We need the fork for the castor wheel under a pool robot's nose. Take the swivel axis as x = 0, y = 0, with z up from the pool floor and the nose toward −y.

The body has a blind vertical bore: 7.3 mm wide from the pocket's ceiling at z 44 up to z 50, then a cone to 3.9 at z 70, closed at z 77. The wheel is 38 across with a hub 21.6 long. Its centre is at x +3, y −12, z 19, on a 4 mm stainless pin, 28 long, that must not turn in the fork.

The fork swings freely from 0 to 20 degrees, anticlockwise from above. A 6 mm boss of the body at y +12 reaches down to z 39.8 and has a 9 mm washer screwed on its end. At the ceiling the pocket's radius is 25 about x +3, y −6.

Worst load is 40 N up on the wheel. It works in sandy, chlorinated water without grease. 50,000 a year.

The fork must turn easily under a small side force and still take 40 N on a wheel 12 mm off its axis. I mould it in acetal, which slides wet without grease.

The spindle is long and slender. Its 7 and 3.6 mm journals lie 27 apart, so the offset load gives side forces of only 18 N, and a round tip at z 77 carries the weight close to the axis. A tapered core keeps the wall near 2 mm at the lower journal. The spindle's worst bending is near the core's end: 206 N·mm on 10.5 mm³, about 20 MPa.

The crown is 3 thick and 0.7 below the ceiling. A curved slot in it, 6.8 wide, runs round the boss, and its two ends are the stops at 0 and 20 degrees. The 9 mm washer is wider than the slot, so it also keeps the fork from dropping out.

The legs are 3.5 thick at the crown. Their 3.92 holes grip the 4 mm pin.

The part in FreeCAD (millimetres):

```python
"""End fork. The nose wheel's castor, drawn about its crown's middle: the swivel axis stands at x -3, y +6. Running nose first, both end wheels lead their spindles and swing to their stops, and the robot turns away;
tail first they trail and lie straight. The skew of the water jets that drive the robot starts each swing, and the wheel's drag, beside the spindle, helps.
The load rests on the spindle's round tip, and its journals lie 27 apart. With a friction of 0.2 a side force of 6% of the wheel's load turns it;
the jet gives 10%, and the tread grips with 30%."""

import math
import FreeCAD as App
import Part
from FreeCAD import Vector

DRAFT = 1.0  # degrees, on bosses and walls
RIB_DRAFT = 0.6
PLAY = 0.3  # between mouldings that slide or turn on each other
POCKET_Z = 44
SEAT_Z = POCKET_Z - 0.6
WHEEL_R = 19
DRUM_W = 21
AXLE_D = 4
AXLE_AHEAD = 6
LEG_T, LEG_ROOT, CROWN_T, CROWN_Z = 3.5, 9, 3, SEAT_Z - 0.1
STEER, TRAIL, OFFSET = 20, 12, 3  # the spindle stands TRAIL behind its wheel's axle and OFFSET beside its tread
SPINDLE_AT = Vector(-OFFSET, TRAIL - AXLE_AHEAD, 0)  # on the nose fork's crown
JOURNALS = (7, 3.6)
JOURNAL_Z = (48, 68.5)
PIVOT_Z = 77
STOP_D = 6
STOP_R = 12
STOP_GAP = 0.4


def slope(degrees):
    return math.tan(math.radians(degrees))


def post(d, z0, z1, draft=DRAFT):
    """A round boss or hole along z: d across at z0, narrowing by the draft toward z1."""
    height, base, direction = abs(z1 - z0), Vector(0, 0, z0), Vector(0, 0, z1 - z0)
    if not draft:
        return Part.makeCylinder(d / 2, height, base, direction)
    return Part.makeCone(d / 2, d / 2 - height * slope(draft), height, base, direction)


def polar(centre, radius, angle):
    a = math.radians(angle)
    return centre + Vector(radius * math.cos(a), radius * math.sin(a), 0)


def arc(centre, radius, start, end):
    return Part.Arc(*[polar(centre, radius, a) for a in (start, (start + end) / 2, end)]).toShape()


def rectangle(x, width, length, z):
    """A rectangular wire about (x, 0) at height z."""
    w, h = width / 2, length / 2
    return Part.makePolygon([Vector(x - w, -h, z), Vector(x + w, -h, z), Vector(x + w, h, z), Vector(x - w, h, z), Vector(x - w, -h, z)])


def fork(ahead):
    """Crown and legs, about the crown's middle and at their height above the floor; the axle lies so far ahead."""
    under, leg_x, front = CROWN_Z - CROWN_T, DRUM_W / 2 + PLAY + LEG_T / 2, max(LEG_ROOT, ahead + 6)
    crown_r = round(math.hypot(leg_x + LEG_T / 2, front) + 0.3, 1)
    crown = Part.makeCylinder(crown_r, CROWN_T, Vector(0, 0, under))

    a = Vector(-crown_r, -ahead - 5.5, WHEEL_R)
    b = Vector(-crown_r, 5.5 - ahead, WHEEL_R)
    c = Vector(-crown_r, LEG_ROOT, under)
    d = Vector(-crown_r, -front, under)
    outline = Part.Wire([
        Part.Arc(a, Vector(-crown_r, -ahead, WHEEL_R - 5.5), b).toShape(),
        Part.LineSegment(b, c).toShape(),
        Part.LineSegment(c, d).toShape(),
        Part.LineSegment(d, a).toShape(),
    ])
    side = Part.Face(outline).extrude(Vector(2 * crown_r, 0, 0))

    legs = []
    narrowing = 2 * 30 * slope(RIB_DRAFT)
    for x in (-leg_x, leg_x):
        root = rectangle(x, LEG_T, 30, under)
        foot = rectangle(x, LEG_T - narrowing, 30 - narrowing, under - 30)
        legs.append(side.common(Part.makeLoft([root, foot], True, True)))
    body = crown.multiFuse(legs).removeSplitter()

    # the legs' inner roots
    inner = leg_x - LEG_T / 2
    roots = [e for e in body.Edges
             if abs(e.CenterOfMass.z - under) < 0.01 and abs(abs(e.CenterOfMass.x) - inner) < 0.01]
    body = body.makeFillet(1.5, roots)

    axle = Part.makeCylinder(AXLE_D / 2 - 0.04, 2 * crown_r, Vector(-crown_r, -ahead, WHEEL_R), Vector(1, 0, 0))
    return body.cut(axle)


def stop_slot(grow):
    """The way of the body's stop boss through the nose fork's crown; it touches at the two ends only."""
    short = math.degrees((STOP_GAP - 0.05) / STOP_R)
    start, end = 90 - STEER + short, 90 - short
    r = STOP_D / 2 + STOP_GAP + grow
    face = Part.Face(Part.Wire([
        arc(SPINDLE_AT, STOP_R + r, start, end),
        arc(polar(SPINDLE_AT, STOP_R, end), r, end, end + 180),
        arc(SPINDLE_AT, STOP_R - r, end, start),
        arc(polar(SPINDLE_AT, STOP_R, start), r, start + 180, start + 360),
    ]))
    return face.translated(Vector(0, 0, CROWN_Z - CROWN_T)).extrude(Vector(0, 0, CROWN_T))


def spindle_core():
    return post(JOURNALS[0] - 3.4, CROWN_Z - CROWN_T, JOURNAL_Z[1] - 7, 2.5)


def spindle():
    lower, upper = (d / 2 for d in JOURNALS)
    neck = Vector(upper + 0.03, 0, JOURNAL_Z[1])
    corner = Vector(upper - 0.06, 0, PIVOT_Z)

    # round tip
    r = upper - 0.5
    lean = math.atan2(neck.x - corner.x, corner.z - neck.z)
    t = r * math.tan(math.pi / 4 - lean / 2)
    tip_side = corner + Vector(t * math.sin(lean), 0, -t * math.cos(lean))
    tip_top = corner - Vector(t, 0, 0)
    centre = tip_top - Vector(0, 0, r)
    out = corner - centre
    tip_mid = centre + out * (r / out.Length)

    flank = Part.makePolygon([
        Vector(0, 0, PIVOT_Z), Vector(0, 0, CROWN_Z), Vector(lower + 0.5, 0, CROWN_Z), Vector(lower + 0.02, 0, CROWN_Z + 0.5),
        Vector(lower - 0.03, 0, JOURNAL_Z[0]), neck, tip_side,
    ])
    section = Part.Wire(flank.Edges + [
        Part.Arc(tip_side, tip_mid, tip_top).toShape(),
        Part.LineSegment(tip_top, Vector(0, 0, PIVOT_Z)).toShape(),
    ])
    return Part.Face(section).revolve(Vector(0, 0, 0), Vector(0, 0, 1), 360)


part = fork(AXLE_AHEAD)
part = part.fuse(stop_slot(2)).removeSplitter()
part = part.cut(stop_slot(0))
part = part.fuse(spindle().translated(SPINDLE_AT)).removeSplitter()
part = part.cut(spindle_core().translated(SPINDLE_AT)).removeSplitter()

result = part
Part.show(result)
```
